An artificial foot has a wooden rear and a sponge-rubber front. This part joins them under the sole and lets the toes bend up at every step.
- Datum: ankle axis, x forward. The seam meets the sole at x 73.
- The toes bend 30° upward, about 2,500 times a day.
- Bending moment: about 15 N m, with the sponge pushing back some 30 mm above this part.
- The wood has three pilot holes at x 52, at the middle and 15 mm to each side, for 3 mm countersunk screws.
- Room under the sole: x 35 to 120, 56 mm wide, 3.5 mm deep.
- Street dirt and damp reach it.
- 120 a year.

The part must bend freely and hardly stretch, so I cut it from rubberised canvas belting, 3 mm thick. It is a flat piece with no mould of its own.

The toes' moment pulls on it with 15 N m / 30 mm = 500 N. At the row of screws, 50 mm less three 3.2 mm holes leaves about 40 mm, so the canvas carries 4 MPa even if the glue there does nothing.

It is 74 mm long: 33 mm lie on the wood and 41 mm on the sponge, which takes glue only and so gets the longer share. The screws hold the wooden end, 12 mm in from its edge. Corners are rounded 8 mm, so that none starts to peel.

CAD program (build123d, mm):

```python
"""Toe belting. Here x points to the back, so the brief's x 52 is -52; z 0 is the underside, toward the ground."""

from build123d import *

SCREW_HOLE = 3.2
BELT_X = -77
BELT_LENGTH = 74
BELT_WIDTH = 50
BELT_R = 8
BELT_T = 3
BELT_SCREWS = ((-52, -15), (-52, 0), (-52, 15))


def belt_outline(room=0):
    with BuildSketch() as outline:
        with Locations((BELT_X, 0)):
            RectangleRounded(BELT_LENGTH + 2 * room, BELT_WIDTH + 2 * room, BELT_R + room)
    return outline.sketch


with BuildPart() as belt:
    with BuildSketch():
        add(belt_outline())
        with Locations(*BELT_SCREWS):
            Circle(SCREW_HOLE / 2, mode=Mode.SUBTRACT)
    extrude(amount=BELT_T)

result = belt.part
```
